A desktop screwdriving robot carries its name on the front, low down beside the sockets where the operator plugs in cables. We need the plate for it.

- It lies on a flat, painted steel panel that has no holes at this place.
- Printed field: 34 x 14 mm. The artwork comes separately.
- From the plate's middle, the panel is flat for 26 mm downward and 45 mm upward.
- The screw posts of the cable sockets begin 29 mm to the right of the middle. Keep 8 mm beside them free for plugs.
- Hands brush over it, and it is wiped with ordinary cleaners. Nothing may catch a sleeve or a cloth.
- Indoor use, no load.
- 400 a year.

The plate only has to present a 34 x 14 mm field and stay out of the way of hands. I make it 38 x 18 mm, which leaves a 2 mm border all round. Its right edge is then 10 mm from the socket posts, so plugs go in freely.

It is laser cut from 0.61 mm aluminium 5052 sheet. At 38 x 18 x 0.61 mm it weighs about 1.1 g, so glue holds it easily and the panel needs no holes. The thin sheet also leaves only a low step for a cloth to meet. The corners have a 1.5 mm radius, because a square one would catch first and start to lift. Tumbling takes the burr off the cut edges, and bare 5052 stands wiping with ordinary cleaners.

The part in OpenSCAD (millimetres):

```openscad
// Name plate.

$fn = 96;

FOIL = 0.61;
NAME_PLATE = [38, 18];
CORNER_RADIUS = 1.5;

linear_extrude(FOIL)
    offset(r = CORNER_RADIUS)
        offset(delta = -CORNER_RADIUS)
            square(NAME_PLATE, center = true);
```
